This part closes the wrist of a 1.2 kg robotic hand from below and holds it on its bench stand. Taking the middle of the wrist collar's lower end as datum, the collar has a 59.6 mm bore and, 3 mm up, a ledge of 49 mm inner diameter with four M2 threads at 26.5 mm radius, a quarter turn apart; the stand offers two uprights, 34 mm wide, with inner faces 27 mm apart at the floor and 27.4 mm at the tops, inner corners bevelled by 1.5 mm, tops 0.3 mm and a floor 21 mm below the datum, one of them with two 3.4 mm holes 12 mm down and 12.5 mm to either side. A supply plug needs 17 × 13 mm of free passage through the middle, its cable leaves sideways between the uprights, and the stand tips at 0.8 N m, the most the joint sees; 400 a year, indoors.

A disc with two lugs, milled in one piece from 6061 and anodised, has no joint of its own to work loose, and 400 a year need no tooling for it.

The disc is 59.5 mm across and 3 mm thick, so it slides into the collar, meets the ledge and ends flush. Four countersunk M2 screws go in from below.

The lugs are 3 mm thick with their outer faces 27 mm apart, to fit between the uprights with 0.08 mm to spare at the lugs' ends and more above. They taper from 52 mm at the disc to 38 mm at the end and stop 4 mm above the stand's floor. M3 threads cut straight through them give six turns, enough for this load, and no loose nuts. Four gussets, 2.5 mm thick, brace the lugs on their outer sides. They stand 34.6 mm apart, so the uprights pass between them. A 4 mm cutter leaves 2 mm rounds where they meet the lugs, which the uprights' bevelled corners clear.

The window in the middle is 17 × 20 mm with 3.5 mm corners, which a mill can cut. In a window of 17 × 13 mm these rounds would reach 1.45 mm into the corners of the plug's passage. The 20 mm leave 13 mm of straight side between the rounds.

The model, in build123d:

```python
"""Wrist adapter, as it stands: the middle of the collar's lower end is at (0, 0, 39), and the uprights stand on either side in x."""

from math import acos, cos, radians, sin, tan
from build123d import *

M2 = 2
M2_CLEAR = 2.2
M3 = 3
SINK = 2.24  # ISO 10642 head, in screw diameters
PEDESTAL_WIDE = 34
COLLAR_Z0 = 39
PILOT_D = 59.5  # the disc, in the collar's bore
ADAPTER_T, ADAPTER_SCREW_R, ADAPTER_SCREWS = 3, 26.5, (0, 90, 180, 270)
LUG_X, LUG_T, LUG_ROOT, LUG_END, LUG_Z, GUSSET_T, GUSSET_X = 10.5, 3, 52, 38, 22, 2.5, 21.5
LUG_HOLE_Y, LUG_HOLE_Z = 12.5, 27
INLET = (17, 20)  # window for the supply plug, which passes between its rounds


def joined(bends):
    """A face from (start, middle, end) arcs and (point,) corners, with lines between them."""
    edges = []
    for bend, following in zip(bends, bends[1:] + bends[:1]):
        if len(bend) == 3:
            edges.append(Edge.make_three_point_arc(*bend))
        if (bend[-1] - following[0]).length > 1e-6:
            edges.append(Edge.make_line(bend[-1], following[0]))
    return Face(Wire(edges))


def outline(*corners):
    """A polygon; a third number rounds that corner."""
    points, bends = [Vector(c[0], c[1]) for c in corners], []
    for k, (corner, p) in enumerate(zip(corners, points)):
        if len(corner) == 2 or not corner[2]:
            bends.append((p,))
            continue
        u, v = (points[k - 1] - p).normalized(), (points[(k + 1) % len(points)] - p).normalized()
        half, r = acos(u.dot(v)) / 2, corner[2]
        bends.append((p + u * (r / tan(half)), p + (u + v).normalized() * (r / sin(half) - r), p + v * (r / tan(half))))
    return joined(bends)


def oblong(u0, u1, v0, v1, r=0):
    return outline((u0, v0, r), (u1, v0, r), (u1, v1, r), (u0, v1, r))


def disc(centre, r):
    return Face(Wire.make_circle(r, Plane((*centre, 0))))


ADD = Mode.ADD
CUT = Mode.SUBTRACT
X, Y, Z = Vector(1, 0, 0), Vector(0, 1, 0), Vector(0, 0, 1)
FAR = 60  # well outside a piece


def along_x(sketch, a, b, mode=ADD):
    """Extrudes a sketch in (y, z)."""
    extrude(Plane.YZ.offset(a) * sketch, b - a, dir=X, mode=mode)


def along_y(sketch, a, b, mode=ADD):
    """Extrudes a sketch in (x, z)."""
    extrude(Plane.XZ.offset(-a) * sketch, b - a, dir=Y, mode=mode)


def along_z(sketch, a, b, mode=ADD):
    extrude(Plane.XY.offset(a) * sketch, b - a, dir=Z, mode=mode)


def cheeks(sketch, inner, outer, mode=ADD):
    """Extrudes a sketch in (x, z) on both sides of the middle plane."""
    along_y(sketch, inner, outer, mode)
    along_y(sketch, -outer, -inner, mode)


def bore(at, direction, d, depth, mode=CUT):
    add(Solid.make_cylinder(d / 2, depth, Plane(at, z_dir=direction)), mode=mode)


def sunk_hole(at, direction, screw, clear, depth, above=2):
    """A countersunk hole; at is the middle of the head's top."""
    head, r = SINK * screw / 2, clear / 2
    hole = Solid.revolve(Plane.XZ * outline((0, -above), (head, -above), (head, 0), (r, head - r), (r, depth), (0, depth)), 360, Axis.Z)
    add(Plane(at, z_dir=direction) * hole, mode=CUT)


def radial(angle):
    return Vector(cos(radians(angle)), sin(radians(angle)))


gusset = PEDESTAL_WIDE / 2 + 0.3
with BuildPart() as adapter:
    along_z(disc((0, 0), PILOT_D / 2), COLLAR_Z0, COLLAR_Z0 + ADAPTER_T)
    chamfer(adapter.edges().sort_by(Axis.Z)[-1], 0.5)
    for x in (LUG_X, -LUG_X - LUG_T):
        along_x(outline((-LUG_ROOT / 2, COLLAR_Z0), (-LUG_END / 2, LUG_Z, 2), (LUG_END / 2, LUG_Z, 2), (LUG_ROOT / 2, COLLAR_Z0)), x, x + LUG_T)
    for side in (-1, 1):
        cheeks(outline((side * (LUG_X + LUG_T), LUG_Z + 3), (side * GUSSET_X, COLLAR_Z0), (side * (LUG_X + LUG_T), COLLAR_Z0)), gusset, gusset + GUSSET_T)
        bore((-FAR, side * LUG_HOLE_Y, LUG_HOLE_Z), X, M3, 2 * FAR)
    along_z(oblong(-INLET[0] / 2, INLET[0] / 2, -INLET[1] / 2, INLET[1] / 2, 3.5), 0, FAR, CUT)
    for angle in ADAPTER_SCREWS:
        sunk_hole(radial(angle) * ADAPTER_SCREW_R + Z * (COLLAR_Z0 + 0.1), Z, M2, M2_CLEAR, ADAPTER_T)

result = adapter.part
```
